- Clear guard round the front and both sides of a coin press, so that visitors see the gears but can't touch them.
- Datum: middle of the front face's lower edge.
- It stands on a pedestal 420 mm wide, under a lid 616 mm higher. A back panel 410 mm wide fits between its sides; they may run 258 mm back.
- Crank hub, 25 mm across, turns through the front 78.8 mm up, on the centre line.
- Coin slide, 38 mm wide, comes through 42 mm left of centre, from 401 to 431 mm up.
- M4 screws: front, 57 mm each side of centre, 14 mm up; each side, 246 mm back at 68 and 548 mm up, and 35 mm back at 601 mm up. They hold it to steel.
- Indoors, 10 to 35 °C.
- 60 a year.

One bent sheet gives three clear walls without corner joints. The material is 5 mm acrylic, laser-cut flat with all its holes and then bent hot over a form, with an inside radius of 6 mm. Polycarbonate is tougher, but the laser chars its edges.

Openings stay tight to keep fingers out. The hub gets a 28 mm hole, 1.5 mm clear all round. The slide gets a window of 41 × 32 mm, 1.5 mm clear at the sides and 1 mm above and below.

Acrylic grows more than the steel behind it, by about 58 millionths per degree. Over the 573 mm between a side's farthest screws and a change of 25 degrees, that is 0.8 mm. The M4 screws therefore pass through 5 mm holes, which allow 0.5 mm at each end, so the sheet isn't strained at its holes.

The model, in OpenSCAD:

```openscad
/*
Case. Bent from acrylic, as the laser chars polycarbonate.

The origin is level with the lower edge, 130 mm behind the middle of the front face; the heights named below are from the floor.
*/

$fn = 96;
eps = 0.01;

function polar(radius, angle) = radius * [cos(angle), sin(angle)];

WIDTH = 420;
DEPTH = 260;
FRONT = -DEPTH / 2;
REAR = DEPTH / 2;
SHEET = 2;
PEDESTAL_TOP = 672;
GLASS = 5;
GLASS_R = 6;
CASE_SCREWS = [for (x = [-57, 57]) [x, 686]];
SIDE_SCREWS = [for (z = [740, 1220]) [REAR - 14, z]];
LID_TOP = 1290;
LID_SCREW = [FRONT + 35, LID_TOP - 17];  // one each side, put in from inside
DIE_X = -63;
DIE_Z = 885;
ROLL_D = 59.4;
ROLL_GAP = 0.6;
ANVIL = [ROLL_D + ROLL_GAP, 0];
NIP = ANVIL.x / 2;
MODULE = 1.5;
PINION = 17;
WHEEL = 72;
SELECTOR = 92;
STUD_LINE = -68;
CRANK_LINE = -61;
STUD = polar(MODULE * (SELECTOR + PINION) / 2, STUD_LINE);
CRANK = STUD + polar(MODULE * (WHEEL + PINION) / 2, CRANK_LINE);
HUB_D = 25;
SLOT_PITCH = 6;
SLOTS = [for (k = [-1.5, -0.5, 0.5, 1.5]) k * SLOT_PITCH];  // fee, two blanks, small coin
SLIDE_X = DIE_X + NIP - SLOTS[3];
SLIDE_Z = 1078;
SLIDE_W = 38;
SLIDE_FLOOR = 5;
TAB_H = 25;

rear = REAR - SHEET;
height = LID_TOP - SHEET - PEDESTAL_TOP;
slide_h = SLIDE_FLOOR + TAB_H + 2;

// Rectangle from y = front to y = back, with its front corners rounded
module outline(width, front, back, r) {
    hull() {
        for (x = [-1, 1] * (width / 2 - r))
            translate([x, front + r]) circle(r);
        translate([-width / 2, front + r]) square([width, back - front - r]);
    }
}

module case() {
    linear_extrude(height)
        difference() {
            outline(WIDTH, FRONT, rear, GLASS_R + GLASS);
            outline(WIDTH - 2 * GLASS, FRONT + GLASS, rear + eps, GLASS_R);
        }
}

// Cuts a shape, drawn in x and height from the floor, through the front
module through_front() {
    translate([0, FRONT, -PEDESTAL_TOP])
        rotate([90, 0, 0])
            translate([0, 0, -GLASS - eps])
                linear_extrude(GLASS + 2 * eps) children();
}

module crank_hole() {
    through_front()
        translate([DIE_X + CRANK.x, DIE_Z + CRANK.y]) circle(HUB_D / 2 + 1.5);
}

module slide_hole() {
    through_front()
        translate([SLIDE_X, SLIDE_Z - SLIDE_FLOOR - 1 + slide_h / 2])
            offset(2) offset(delta = -2)
                square([SLIDE_W + 3, slide_h], center = true);
}

module case_screws() {
    through_front()
        for (p = CASE_SCREWS)
            translate(p) circle(2.5);
}

module side_screws() {
    for (p = concat(SIDE_SCREWS, [LID_SCREW]))
        translate([0, p.x, p.y - PEDESTAL_TOP])
            rotate([90, 0, 90])
                cylinder(h = 2 * WIDTH, r = 2.5, center = true);
}

difference() {
    case();
    crank_hole();
    slide_hole();
    case_screws();
    side_screws();
}
```
